Background: a mobile robot in a shop shows that it is working by a hairpin-shaped blue lamp round each front corner. This is the cover of the left one.

Requirements, with x from the middle plane, y rearward and z from the floor:

- Fill a hairpin opening in a 3 mm shell that curves round a 98 mm corner. The bend starts at x = 154. The upper bar is 8 mm high at z 130.2 and ends at y −146; the lower is 6 mm high at z 118.8 and ends at y −155. Both ends are round.
- The opening widens toward the front, by about 1.5 mm per bar at the bend.
- Pass and spread the light of six blue LEDs on a board behind the corner.
- Survive knocks from trolleys and daily wiping.
- Nothing may protrude more than 1 mm.
- 2,000 pieces a year.

Trolley knocks rule out acrylic, which cracks; I use blue-tinted polycarbonate, in a light-diffusing grade, since tint alone would let the six LEDs show as dots. The curve round the corner, the tapering bars and the hairpin outline call for injection moulding.

The outline is the shell's own opening, made 0.15 mm smaller all round except at the rear ends of the two bars. Because the opening widens forward, the lens goes in from the front; the ends of its bars stop it against the opening's ends, and glue in the gap holds it. A lens exactly as large as the opening can't be relied on to go home: each bar widens by only 0.021 mm per mm, so a bar moulded 0.1 mm too high jams nearly 5 mm short and breaks the 1 mm limit. With the gap, such a bar still has 0.2 mm to spare over its height. The lens is 2.8 mm thick. Its face stands 0.6 mm proud of the shell, so the joint reads as a deliberate step even if the two mouldings differ slightly. Its back stays 0.8 mm short of the shell's inner face, so nothing sticks out toward the LED board.

One place departs further from the opening: the tip of the bend is cut flat at x = 154.6. The mould feeds the lens there, and the 0.6 mm gap keeps the trimmed stub of the gate off the shell.

The part in CadQuery (millimetres):

```python
"""Left front lens."""

import math
import cadquery as cq

DRAFT = 0.0175                                      # 1 degree
BELT_Z = 88                                         # lower edge of the white shell; the plan's sizes hold here
FRONT_Y, HALF_WIDTH, REAR_Y = -244, 208, 252
FRONT_LEAN, SIDE_LEAN, REAR_LEAN = 0.075, 0.016, 0.01
FRONT_BOW, FRONT_CORNER, REAR_BOW, REAR_CORNER = 650, 98, 900, 70
SEAM_Y, SIDE_DRAFT = 165, 0.0115                    # the two white shells meet at the widest place
SLOT_Z = 182
LAMP_Z = 125
LAMP_TIP = 154
GATE_FLAT = 0.6                                     # on the tip of each lens, so that the gate's stub clears the shell
LENS_GAP = 0.15                                     # round the lens, for glue; the rear ends of its bars have none, and stop it


def block(x0, x1, y0, y1, z0, z1):
    return cq.Workplane("XY", origin=(x0, y0, z0)).box(x1 - x0, y1 - y0, z1 - z0, centered=False)


def plan(z, front, half, rear, inset=0.0):
    """The bowed, round-cornered outline at height z."""
    side = lambda y: half - inset + SIDE_DRAFT * (y - SEAM_Y)
    ends = []
    for tip, bow, way in ((front + inset, FRONT_BOW - inset, 1), (rear - inset, REAR_BOW - inset, -1)):
        y = tip + way * (bow - math.sqrt(bow ** 2 - side(tip) ** 2))
        ends.append([(-side(y), y), (0, tip), (side(y), y)])
    outline = (
        cq.Workplane("XY")
        .moveTo(*ends[0][0])
        .threePointArc(ends[0][1], ends[0][2])
        .lineTo(*ends[1][2])
        .threePointArc(ends[1][1], ends[1][0])
        .close()
    )
    return (
        cq.Sketch()
        .face(outline.val())
        .vertices("<Y").fillet(FRONT_CORNER - inset)
        .reset()
        .vertices(">Y").fillet(REAR_CORNER - inset)
        .reset()
        .moved(cq.Location((0, 0, z)))
    )


def body_plan(z, inset=0.0):
    h = z - BELT_Z
    return plan(z, FRONT_Y + FRONT_LEAN * h, HALF_WIDTH - SIDE_LEAN * h, REAR_Y - REAR_LEAN * h, inset)


def skin(inset=0.0):
    """The body's leaning hull, or the room that lies inset inside it."""
    return cq.Workplane("XY").placeSketch(body_plan(8, inset), body_plan(578, inset)).loft(ruled=True)


def lamp_leg(z, half, end):
    """One bar of a lamp, round at its end and widening the way its shell leaves the mould."""
    grow = 120 * DRAFT * 0.6
    return (
        cq.Workplane("YZ", origin=(140, 0, 0))
        .polyline([(end, z - half), (end, z + half), (end - 120, z + half + grow), (end - 120, z - half - grow)])
        .close()
        .extrude(90)
        .edges("|X").edges(">Y")
        .fillet(half - 0.3)
    )


def front_lamp(gap=0.0):
    """The left hairpin lamp, whose bend lies toward the middle; with gap, smaller all round except at the rear ends of its bars."""
    bend = block(150, 163 - gap, -270, -190, LAMP_Z - 6, LAMP_Z + 6)
    bars = bend.union(lamp_leg(LAMP_Z + 5.2, 4 - gap, -146)).union(lamp_leg(LAMP_Z - 6.2, 3 - gap, -155))
    outline = (
        block(LAMP_TIP + gap, 260, -300, -100, LAMP_Z - 11 + gap, LAMP_Z + 11 - gap)
        .edges("|Y")
        .fillet(10 - gap)
    )
    return bars.intersect(outline)


result = (
    skin(-0.6)
    .intersect(front_lamp(LENS_GAP))
    .cut(skin(2.2))
    .cut(block(0, LAMP_TIP + GATE_FLAT, FRONT_Y, 0, BELT_Z, SLOT_Z))
)
```
